- Guides the drive axle of a small robot's wheel. The wheel's own weight and landings go elsewhere; here there is torque, up to 140 rpm, and a gear's side push of about 50 N, just inboard of the axle's flange.
- Datum: the step in the hull's boss. Inboard of it the bore is 13 mm for 19.5 mm; outboard it is 14 mm for 6.5 mm.
- Axle: 9.95 mm hardened journal. Its flange, 21 mm across with a 0.5 mm fillet at the journal, faces the part from 20.2 mm inboard.
- A 10 × 14 × 3 lip seal sits in the 14 mm bore, its back 2 mm outboard of the step.
- The boss is 7075-T6, which should not be left under lasting tension.
- In an endways fall the axle and its clutch, some 50 g, push outboard with about 1.5 kN.
- No regreasing between overhauls. 400 a year.

With light load and slow turning a plain bush does, and bronze runs well on a hard axle. Outside and bore are turned in one chucking, so they run true to each other.

The outside is 12.96 mm, 0.04 mm under the bore, for retaining compound. A press fit would keep the boss stretched. The bond also holds the endways push: 1,500 N on π × 13 × 19.5 = 796 mm² is 1.9 MPa.

A 13.96 mm collar, 2 mm long, stops the bush on the step when it goes in from outside, and gives the seal its seat. The nose stands 0.1 mm short of the axle's flange and takes its thrust; a 0.5 mm chamfer clears the fillet.

The 10 mm bore runs the full 22.1 mm, to keep the overhung gear square. A pocket 10.6 mm across and 6 mm wide stores the grease.

The part in FreeCAD (millimetres):

```python
"""Axle bush. Z runs outboard along the axle from the middle of the robot; the step in the boss is at z = 84.5."""

import FreeCAD as App
import Part
from FreeCAD import Vector

BUSH_PLAY = 0.04  # for retaining compound: a press fit would keep the 7075 boss in tension
BOSS_BORE = 13
SEAL_BORE = 14
BUSH_NOSE, BUSH_COLLAR, BUSH_END, BUSH_BORE = 64.4, 84.5, 86.5, 10
GREASE_AT, GREASE_W, GREASE_D = 72, 6, 10.6
AXLE_FILLET = 0.5


def turned(corners):
    """A solid of revolution about Z through corners (r, z)."""
    points = [Vector(r, 0, z) for r, z in corners]
    section = Part.Face(Part.makePolygon(points + points[:1]))
    return section.revolve(Vector(0, 0, 0), Vector(0, 0, 1), 360)


BUSH_D, BUSH_COLLAR_D = BOSS_BORE - BUSH_PLAY, SEAL_BORE - BUSH_PLAY


def bush_outside():
    """From the nose, against which the axle's flange runs, out to the collar that stops it in the boss and seats the seal."""
    r, collar = BUSH_D / 2, BUSH_COLLAR_D / 2
    return [(r - 0.2, BUSH_NOSE), (r, BUSH_NOSE + 0.8), (r, BUSH_COLLAR), (collar, BUSH_COLLAR), (collar, BUSH_END)]


r, pocket = BUSH_BORE / 2, GREASE_D / 2
bore = [(r, BUSH_END), (r, GREASE_AT + GREASE_W), (pocket, GREASE_AT + GREASE_W), (pocket, GREASE_AT), (r, GREASE_AT),
        (r, BUSH_NOSE + AXLE_FILLET), (r + AXLE_FILLET, BUSH_NOSE)]

result = turned(bush_outside() + bore)
Part.show(result)
```
